A suction pad for stone slabs seals with a soft sponge ring. Left alone, the vacuum would crush the ring flat, so a hard stop inside it has to limit the squeeze to between 25 and 40 percent. That stop is your part.

It is fixed to the pad's flat floor. The ring stands on the same floor, is 10 mm thick, and leaves an opening of 470 x 270 mm with corners of radius 35 mm. A 2 mm rubber tread will be glued to your part's lower face and touches the stone.

From the pad's centre, the floor has six M5 threads at 0 and ±200 mm along, ±105 mm across. Four M10 stud ends stand 1.1 mm proud at ±100 and ±50 mm. The air port, 13 mm wide, is 128 mm along and 106 mm across, to the left on some pads and to the right on others. The vacuum must spread from it.

The stone presses with up to 10 kN, and upright drags with 1.2 kN. Wet grit gets in. 1,200 a year, four per lifter.

For a squeeze of 25 to 40 percent, stop and tread together must measure 6 to 7.5 mm. Plate of 4.76 mm with the 2 mm tread makes 6.76 mm, so the ring gives way by 3.2 mm, about a third.

The outline of 469 x 269 mm leaves 0.5 mm to the ring all round. Two windows of 170 x 160 mm, with a 30 mm rib between them, let the vacuum act on the stone and clear the four stud ends. Slots 16 mm wide lead from the windows to every place where the port may be, so one piece fits all pads.

About 69,000 mm² of plate remain, and 10,000 N on that is only 0.15 N/mm². Upright, each of the six screws takes 1,200 / 6 = 200 N. Strength is no issue, so 6061-T6 is chosen: it is light and does not rust in the wet. It is laser-cut, and countersunk from below so that the M5 heads stay clear of the stone.

The model, in build123d:

```python
"""Limiter."""

from build123d import *

PLATE_5 = 4.76
CLEAR = {3: 3.2, 4: 4.5, 5: 5.5, 6: 6.6, 8: 9, 12: 13}
SUNK_HEAD = 2.24  # ISO 10642 head, in diameters
RIGHT = (1, 0, 0)
BACK = (0, 1, 0)
UP = (0, 0, 1)
SIDES = (-1, 1)
PAD_L = 520
PAD_W = 320
PAD_R = 60
SEAL_W = 20
PAD_RIM = 5
PORT_X, PORT_Y = 128, 106
LIMITER_SCREWS = [(x, y) for x in (-200, 0, 200) for y in (-105, 105)]
LIMITER_INSET = PAD_RIM + SEAL_W + 0.5
LIMITER_WINDOW = (170, 160, 20)
LIMITER_RIB = 30
AIRWAY = 16


def at(point, way=UP, across=None):
    """A place whose z axis points along way, and whose x axis along across."""
    return Location(Plane(origin=point, z_dir=way, x_dir=across or (BACK if way[0] else RIGHT)))


def boss(d, start, way, length, mode=Mode.ADD):
    with Locations(at(start, way)):
        Cylinder(d / 2, length, align=(Align.CENTER, Align.CENTER, Align.MIN), mode=mode)


def drill(d, start, way, depth):
    boss(d, start, way, depth, Mode.SUBTRACT)


def countersink(m, start, way, depth):
    """A clearance hole with the seat of an ISO 10642 head."""
    drill(CLEAR[m], start, way, depth)
    with Locations(at(start, way)):
        Cone(SUNK_HEAD * m / 2, m / 2, (SUNK_HEAD - 1) * m / 2, align=(Align.CENTER, Align.CENTER, Align.MIN), mode=Mode.SUBTRACT)


def slab(w, h, r, z0, z1, mode=Mode.ADD, plane=Plane.XY, centre=(0, 0)):
    with BuildSketch(plane.offset(z0)) as outline, Locations(centre):
        RectangleRounded(w, h, r)
    extrude(outline.sketch, z1 - z0, dir=plane.z_dir, mode=mode)


def pad_outline(inset, z0, z1, mode=Mode.ADD):
    slab(PAD_L - 2 * inset, PAD_W - 2 * inset, PAD_R - inset, z0, z1, mode)


def pad_grid(z0, z1):
    """A plate inside the seal, whose windows spread the vacuum."""
    pad_outline(LIMITER_INSET, z0, z1)
    for s in SIDES:
        slab(*LIMITER_WINDOW, z0, z1, Mode.SUBTRACT, centre=(s * (LIMITER_WINDOW[0] + LIMITER_RIB) / 2, 0))


with BuildPart() as p:
    pad_grid(-PLATE_5, 0)
    with BuildSketch(), GridLocations(2 * PORT_X, 0, 2, 1):
        SlotCenterToCenter(2 * PORT_Y, AIRWAY, rotation=90)
    extrude(amount=-PLATE_5, mode=Mode.SUBTRACT)
    for x, y in LIMITER_SCREWS:
        countersink(5, (x, y, -PLATE_5), UP, PLATE_5)

result = p.part
```
